On each side of an outdoor robot's battery case sits one of these, used to carry the battery and to help lift the robot, with 200 N straight up on each. It fixes to an upright wall of 2 mm aluminium through two holes on one level, 100 mm apart, which will be drilled to suit; behind the wall the battery leaves 12 mm free, and outside nothing may stand further out than the wheels, 110 mm from the wall. The tyre ahead begins 53 mm out from the wall and comes within 12 mm of the front hole; 24 mm above the holes, the robot's body overhangs by 51 mm. A gloved hand must fit; 400 are needed each year.

A single bent rod gives the grip and both fixings in one piece. It is 8 mm cold-drawn 304, bent to a U with 16 mm radii and threaded M8 at both ends.

The legs stand 128 mm apart, and the grip's centre is 48 mm from the wall. A broad hand in a work glove takes about 105 mm; legs 100 mm apart would leave it only 92 mm, with 68 mm straight between the bends. So the battery case's designer is asked to drill the front hole 28 mm further forward, and the grip lies close enough to the wall for the front bend to pass inside the tyre, about 5 mm clear of its rounded shoulder. That gives 120 mm between the legs, 108 mm of it behind the tyre, and 44 mm for the fingers, which hook in from below. The grip is straight for 96 mm; where a broad hand ends on the rear bend, the rod has come in by only 3 mm. The weakest section is the thread at the face of the outer nut, 8.8 mm from the wall: 100 N a leg × 39 mm on a 6.5 mm core is about 145 MPa, below the 215 MPa that even soft 304 bears. A 6 mm rod would see about 380.

Nuts and 24 mm washers on both faces clamp the thin wall and spread the load. The rod ends 10 mm inside it, which keeps 2 mm from the battery. The thread runs 11 mm outside the wall, just past the outer nut.

The part in OpenSCAD (millimetres):

```openscad
// Handle. Cold-drawn rod, threaded at both ends; y = 0 is the outside of the battery case.

$fn = 96;

HANDLE_W = 128; // room for a broad hand in a work glove
HANDLE_OUT = 48; // the front bend passes inside the tyre
HANDLE_IN = 12;
HANDLE_D = 8;
HANDLE_R = 16;

eps = 0.01;

module leg_and_bend() {
    translate([HANDLE_W / 2, -HANDLE_IN, 0])
        rotate([-90, 0, 0])
            cylinder(d = HANDLE_D, h = HANDLE_IN + HANDLE_OUT - HANDLE_R + eps);
    translate([HANDLE_W / 2 - HANDLE_R, HANDLE_OUT - HANDLE_R, 0])
        rotate_extrude(angle = 90)
            translate([HANDLE_R, 0])
                circle(d = HANDLE_D);
}

// The handles carry the battery. They lie below and behind the robot's mass centre: two people lift it, each by a handle and a braked wheel.
module handle() {
    union() {
        leg_and_bend();
        mirror([1, 0, 0]) leg_and_bend();
        translate([0, HANDLE_OUT, 0])
            rotate([0, 90, 0])
                cylinder(d = HANDLE_D, h = HANDLE_W - 2 * HANDLE_R + 2 * eps, center = true);
    }
}

handle();
```
